Two parallel H beams form a robot's floor track. This part closes the frame at each end and holds the beams at their spacing.

- It fits between the beams' webs, whose facing sides are 592 mm apart.
- The flanges above and below leave 130 mm of clear height.
- It may not stand out past the beams' ends. The first diagonal brace starts 226 mm in from there.
- When the carriage hits an end stop, one beam takes 47 kN lengthwise. Up to half of that may have to cross to the other beam.

The joint is made in our welding shop, before the rail seats are milled. Quantity: 80 a year.

Half the stop force, 23.5 kN, tries to shift one beam along the other and bends this member into an S. A closed section suits that, and it also resists twist. We saw it from 125 × 125 × 5 mm square tube in S235, 592 mm long with square ends.

Suppose it had to carry the whole shift without the diagonals. The moment at each end is 23.5 kN × 296 mm = 7.0 kN m. The tube's section modulus is about 88 cm³, so the stress is about 80 MPa, a third of yield.

At 125 mm high it leaves 2.5 mm to each flange, so it slides in without fitting. Set flush with the beams' ends, it stops 101 mm short of the first diagonal.

The model, in build123d:

```python
"""End member."""

import math
from types import SimpleNamespace as Sizes
from build123d import *

def polar(r, angle):
    return (r * math.cos(math.radians(angle)), r * math.sin(math.radians(angle)))


def both(size):
    return (-size, size)


CENTRE = [(0, 0)]
BEAM = Sizes(x=300, size=150, flange=10, web=8, z=70)
BETWEEN_WEBS = 2 * BEAM.x - BEAM.web
MEMBER = Sizes(h=125, end_w=125, brace_w=75, wall=5, r=10, angle=45)
FOOTED = (Align.CENTER, Align.CENTER, Align.MIN)
ADD = Mode.ADD
CUT = Mode.SUBTRACT


def point(axis, level, u=0.0, v=0.0):
    return Vector({"X": (level, u, v), "Y": (u, level, v), "Z": (u, v, level)}[axis])


def facing(axis, level, u=0.0, v=0.0, way=1, turn=0.0):
    """The place whose z points along the axis (or against it), and whose x is turned from u toward v."""
    return Plane(point(axis, level, u, v), x_dir=point(axis, 0, *polar(1, turn)), z_dir=point(axis, way)).location


def places(axis, level, spots, way=1, frame=Location()):
    return [frame * facing(axis, level, u, v, way) for u, v in spots]


def barrel(axis, d, a, b, at=CENTRE, mode=ADD):
    with Locations(*places(axis, min(a, b), at)):
        Cylinder(d / 2, abs(b - a), align=FOOTED, mode=mode)


def bore(axis, d, a, b, at=CENTRE):
    barrel(axis, d, a, b, at, CUT)


def prism(axis, outline, a, b, mode=ADD, taper=0.0):
    """Extrudes an outline from level a to level b."""
    plane = {"X": Plane.YZ.offset(a), "Y": Plane.XZ.offset(-a), "Z": Plane.XY.offset(a)}[axis]
    extrude(outline.moved(plane.location), amount=abs(b - a), dir=point(axis, b - a), taper=taper, mode=mode)


def hollow(w, h, wall, r):
    with BuildSketch() as sketch:
        RectangleRounded(w, h, r)
        RectangleRounded(w - 2 * wall, h - 2 * wall, r - wall, mode=CUT)
    return sketch.sketch


def plate(axis, outline, a, b, holes=()):
    """A flat piece with through holes, given as (diameter, spots)."""
    with BuildPart() as part:
        prism(axis, outline, a, b)
        for d, spots in holes:
            bore(axis, d, a, b, spots)
    return part.part


result = plate('X', hollow(MEMBER.end_w, MEMBER.h, MEMBER.wall, MEMBER.r), *both(BETWEEN_WEBS / 2))
```
